- Closes a controller case and carries the patient's stop switch and reset button.
- Datum: corner of the controller board x 0, y 0; top rim of the case z 0.
- Case: inside x −6.8 to 92, y −5.5 to 59, walls 2 mm, inner corners 2 mm in radius. Screws, 2.9 mm, at x 6 and 84, y −9 and 62.5.
- Stop switch: 16 mm thread, 10 mm long, with a flat 7.3 mm from its axis on the +x side, at (9, 21.5). Button: 7 mm thread at (4, 46). Both are held by nuts from below.
- The end wall at x 92 is open from y −4.8 to 58.3. Cable sockets fill its lower part up to z −17.5; the rest must be shut.
- The stop switch is struck by hand.
- Indoor use; 20 a year.

Someone will hit the stop switch hard, so the plate is 3.2 mm thick, which still leaves thread for the switch's nut. The switch hole is 16.3 mm with a flat on one side, so the body cannot turn as the nut is tightened. The button has a plain 7.3 mm hole.

The outline follows the case's outside, with four round ears for the screws. A lip 2 mm deep and 1.4 mm thick drops inside the walls with 0.3 mm of clearance and guides the lid to its place. The screws have only 0.25 mm round them in their 3.4 mm holes, so they hold it sideways as well as down.

At the open end a tongue hangs 17.2 mm down and stops 0.3 mm above the cable sockets. It shuts the gap over them, apart from a 1.3 mm slit at each side, yet the lid still lifts straight off with the plugs in place.

I print it in PLA on its outer face. That face comes out flat, and the lip and tongue grow upward without support. Thick layers and sparse infill keep it cheap.

CAD program (build123d, mm):

```python
"""Lid."""

from types import SimpleNamespace as Sizes
from build123d import *

FIT = 0.3
SNUG = 0.15
ON_BED = (Align.CENTER, Align.CENTER, Align.MIN)
PCB_T = 1.6
UNO_Z = 9.2
HEADER_SOCKET = 8.5
HEADER_SPACER = 2.5
SHIELD_Y = (-4.5, 58)
SHIELD_Z = UNO_Z + PCB_T + HEADER_SOCKET + HEADER_SPACER
XH_PITCH = 2.5
XH6 = Sizes(length=17.4, width=6.1, height=7, mated=9.8, poles=6, pitch=XH_PITCH, pin=0.64, hole=0.95, angled=True)
CASE_X, CASE_Y, CASE_H, CASE_WALL, CASE_R, LID_T = (-6.8, 92), (-5.5, 59), 47, 2, 2, 3.2  # the actuators' sockets stand out of the end wall, where their plugs can be gripped
LID_BOSS = 7
LID_SCREW_X = (6, 84)
STOP_AT = (9, 21.5)
STOP_D = 16
STOP_FLAT = 7.3
RESET_AT = (4, 46)
RESET_D = 7
CLEARANCE = {3: 3.4, 6: 6.8}


def span(x, y, z, mode=Mode.ADD):
    """A box between two values on each axis."""
    with Locations((sum(x) / 2, sum(y) / 2, sum(z) / 2)):
        return Box(abs(x[1] - x[0]), abs(y[1] - y[0]), abs(z[1] - z[0]), mode=mode)


def rod(start, axis, d, length, mode=Mode.ADD):
    """A cylinder from start along axis."""
    with Locations(Plane(start, z_dir=axis)):
        return Cylinder(d / 2, length, align=ON_BED, mode=mode)


def bore(start, axis, d, length, lead_in=0):
    """A hole from start along axis; its mouth is chamfered only if lead_in is given."""
    rod(start, axis, d, length, Mode.SUBTRACT)
    if lead_in:
        with Locations(Plane(start, z_dir=axis)):
            Cone(d / 2 + lead_in, d / 2, lead_in, align=ON_BED, mode=Mode.SUBTRACT)


def lid_screws():
    return [(x, y) for x in LID_SCREW_X for y in (CASE_Y[0] - LID_BOSS / 2, CASE_Y[1] + LID_BOSS / 2)]


def case_outline(grow, bosses=False):
    with BuildSketch(mode=Mode.PRIVATE) as outline:
        with Locations((sum(CASE_X) / 2, sum(CASE_Y) / 2)):
            RectangleRounded(CASE_X[1] - CASE_X[0] + 2 * grow, CASE_Y[1] - CASE_Y[0] + 2 * grow, CASE_R + grow)
        if bosses:
            with Locations(*lid_screws()):
                Circle(LID_BOSS / 2 + 0.5)
    return outline.sketch


with BuildPart() as lid:
    extrude(case_outline(CASE_WALL, bosses=True), LID_T)
    extrude(case_outline(-FIT), -2)
    extrude(case_outline(-FIT - 1.4), -2, mode=Mode.SUBTRACT)
    for spot, d in ((STOP_AT, STOP_D + FIT), (RESET_AT, RESET_D + FIT), *[(spot, CLEARANCE[3]) for spot in lid_screws()]):
        bore((*spot, 0), (0, 0, 1), d, LID_T)
    span((STOP_AT[0] + STOP_FLAT + SNUG, STOP_AT[0] + STOP_D), (STOP_AT[1] - STOP_D / 2, STOP_AT[1] + STOP_D / 2), (0, LID_T))
    span((CASE_X[1] - FIT, CASE_X[1] + CASE_WALL - FIT), (SHIELD_Y[0] + 1, SHIELD_Y[1] - 1), (SHIELD_Z + PCB_T + XH6.width + FIT - CASE_H, 0))  # shuts the end wall above the sockets

result = lid.part
```
